The turning head of a miter gauge needs a plate that sets its angle: stops every 5° to 60° each way and at 22.5°, with a degree scale. From the pivot, an 11.96 mm spigot, an M6 clamping stud stands 50 mm to the rear. A tooth with flanks at 20° to its centre line, on a pawl that swings out to let the head turn, engages 15° clockwise of that in plan; the flanks would meet at 85.2 mm radius, but the point ends at 86.7 mm. A pointer on the same line ends at 81 mm. Four M4 screws at 22 and 68 mm to each side hold the fence's bracket from above and need play for squaring. Three M3 screws from below, at 22 mm behind and at 52 mm to each side and 44 mm behind, hold a sole of 84 mm radius. The bracket's upright begins 13 mm ahead; the tooth's carrier begins 93.5 mm behind and, swung out, comes to 91.8 mm from the pivot. The tooth must resist 10 N·m. Make 1,500 a year.

Accuracy lies between the pivot bore and the notches, so both are finished in one set-up on a laser-cut blank of 2.5 mm 6061-T6.

The rim has a 90 mm radius, 3.5 mm clear of the tooth's carrier when the tooth is engaged and 1.8 mm when it is swung out. Its 27 notches have 20° flanks to match the tooth. Their 0.55 mm root radius suits the cutter and puts the bottom at 86.3 mm, so the tooth seats on its flanks. Beside 22.5° only about 0.4 mm of rim is left between notches, which limits their width. The load at the tooth is 10 N·m / 0.088 m = 114 N.

The bore is reamed to 12 mm, for 0.04 mm of play before coating. The arc slot is 6.6 mm wide, and its ends stop the swing just past 60°. Holes of 5 mm around the M4 screws allow about 0.4° of squaring.

After anodising, the ticks and figures are engraved through the coat and show bright. The ticks' outer row ends at 82 mm, so the pointer's tip lies on it. With ticks alone, zero looks like every other 5° tick and an angle can't be read without counting, so figures 2.5 mm high stand every 10°, upright to a user at the rear. The angles stand outside the outer row, beyond the pointer's tip and 1 mm short of the notches; between the rows, the pointer would hide the one it points at. Their complements stand inside the inner row. There the pointer does hide the one it points at, which is 90° less the angle at its tip.

The part in CadQuery (millimetres):

```python
"""Protractor plate."""

from math import cos, radians, sin, tan
import cadquery as cq

LEAD_IN = 0.3
TICK_DEPTH, TICK_ANGLE = 0.3, 60  # engraved vee of ticks and figures
TICK_HALF = TICK_DEPTH * tan(radians(TICK_ANGLE / 2))
PLATE_R, PLATE_T, PLATE_FRONT = 90, 2.5, 12
PIVOT_BORE = 12
ARC_R, ARC_W, SWING = 50, 6.6, 60  # arc slot
INDEX = 15  # the tooth, the pointer and the scale's zero stand this many degrees clockwise of the clamping stud
STOP_STEP, HALF_MITRE = 5, 22.5
STOPS = sorted([*range(-SWING, SWING + 1, STOP_STEP), -HALF_MITRE, HALF_MITRE])
PLATE_CORNER, NOTCH_APEX, NOTCH_FLANK = 2, 85.2, 20
NOTCH_ROOT = 0.55  # as round as the cutter leaves it
DIAL_R, DIAL_TICK, DIAL_LONG = 82, 4, 5.5
INNER_DIAL_R, INNER_TICK = 75, 3  # second row, for the complementary angles
FIGURE_STEP, FIGURE_R, INNER_FIGURE_R = 10, 84, 70  # angles beyond the pointer's tip, complements inside the second row
FIGURE_H, FIGURE_W, FIGURE_PITCH, STROKE_GAP = 2.5, 1.7, 2.3, 0.1  # size and spacing of digits, and gap between their strokes
# Strokes of the digits 0 to 9, numbered clockwise from the top one, with the middle one last
DIGITS = ["012345", "12", "01643", "01623", "5612", "05623", "054326", "012", "0123456", "012356"]
GLIDE_SCREWS = [(-52, 44), (0, 22), (52, 44)]
SQUARING_HOLE = 5
BRACKET_SCREW_XS = [-68, -22, 22, 68]


def toward(angle, length=1):
    """A step in plan, at an angle from +y toward +x."""
    return (length * sin(radians(angle)), length * cos(radians(angle)))


def tick(length):
    """An engraved vee along y, hanging under z = 0."""
    half = TICK_HALF
    tops = [(-half, -length / 2, 0), (half, -length / 2, 0), (half, length / 2, 0), (-half, length / 2, 0)]
    near, far = (0, half - length / 2, -TICK_DEPTH), (0, length / 2 - half, -TICK_DEPTH)
    sides = [tops, [tops[0], tops[1], near], [tops[1], tops[2], far, near], [tops[2], tops[3], far], [tops[3], tops[0], near, far]]
    faces = [cq.Face.makeFromWires(cq.Wire.makePolygon([cq.Vector(*p) for p in side], close=True)) for side in sides]
    return cq.Solid.makeSolid(cq.Shell.makeShell(faces))


def arc_slot(width):
    inner, outer = ARC_R - width / 2, ARC_R + width / 2
    return (
        cq.Workplane()
        .moveTo(*toward(-SWING, outer))
        .threePointArc((0, outer), toward(SWING, outer))
        .tangentArcPoint(toward(SWING, inner), relative=False)
        .threePointArc((0, inner), toward(-SWING, inner))
        .tangentArcPoint(toward(-SWING, outer), relative=False)
        .close()
        .extrude(PLATE_T)
    )


def plate_outline():
    return (
        cq.Workplane()
        .moveTo(-PLATE_R, 0)
        .threePointArc((0, PLATE_R), (PLATE_R, 0))
        .lineTo(PLATE_R, -PLATE_FRONT)
        .lineTo(-PLATE_R, -PLATE_FRONT)
        .close()
        .extrude(PLATE_T)
        .edges("|Z").edges("<Y")
        .fillet(PLATE_CORNER)
    )


def dial_ticks(degree):
    """Outer radius and length of the ticks at one degree of the dial."""
    return [(DIAL_R, DIAL_TICK)] if degree % STOP_STEP else [(DIAL_R, DIAL_LONG), (INNER_DIAL_R, INNER_TICK)]


def figure(number):
    """The engraved strokes of a number, centred, with its top toward +y."""
    x, y, side = FIGURE_W / 2 - TICK_HALF, FIGURE_H / 2 - TICK_HALF, (FIGURE_H + STROKE_GAP) / 4
    level, upright = 2 * (x - TICK_HALF - STROKE_GAP), (FIGURE_H - STROKE_GAP) / 2
    strokes = [(0, y, 90), (x, side, 0), (x, -side, 0), (0, -y, 90), (-x, -side, 0), (-x, side, 0), (0, 0, 90)]
    digits = str(number)
    placed = []
    for k, digit in enumerate(digits):
        middle = (k - (len(digits) - 1) / 2) * FIGURE_PITCH
        for stroke in DIGITS[int(digit)]:
            across, up, turn = strokes[int(stroke)]
            placed.append(tick(level if turn else upright).moved(cq.Location((middle + across, up, 0), (0, 0, 1), turn)))
    return placed


flank_x, flank_y = toward(NOTCH_FLANK, 1.2 * (PLATE_R - NOTCH_APEX))
notch = (
    cq.Workplane()
    .polyline([(0, NOTCH_APEX), (flank_x, NOTCH_APEX + flank_y), (-flank_x, NOTCH_APEX + flank_y)])
    .close()
    .extrude(PLATE_T)
    .edges("|Z").edges("<Y")
    .fillet(NOTCH_ROOT)
)
notches = [notch.val().rotate((0, 0, 0), (0, 0, 1), -INDEX - a) for a in STOPS]
ticks = [
    tick(length).moved(
        cq.Location((0, 0, 0), (0, 0, 1), -INDEX - a) * cq.Location((0, outer - length / 2, PLATE_T))
    )
    for a in range(-SWING, SWING + 1)
    for outer, length in dial_ticks(a)
]
figures = [
    stroke.moved(
        cq.Location((0, 0, 0), (0, 0, 1), -INDEX - a) * cq.Location((0, r, PLATE_T), (0, 0, 1), 180)  # read from the rear
    )
    for a in range(-SWING, SWING + 1, FIGURE_STEP)
    for r, number in ((FIGURE_R, abs(a)), (INNER_FIGURE_R, 90 - abs(a)))
    for stroke in figure(number)
]

plate = (
    plate_outline()
    .cut(cq.Compound.makeCompound(notches))
    .cut(arc_slot(ARC_W))
    .faces(">Z").workplane(origin=(0, 0, PLATE_T))
    .cskHole(PIVOT_BORE, PIVOT_BORE + 2 * LEAD_IN, 90)
    .pushPoints([(x, 0) for x in BRACKET_SCREW_XS])
    .hole(SQUARING_HOLE)  # with play to square the fence
    .pushPoints(GLIDE_SCREWS)
    .hole(3)  # M3
    .cut(cq.Compound.makeCompound(ticks + figures))
)

result = plate
```
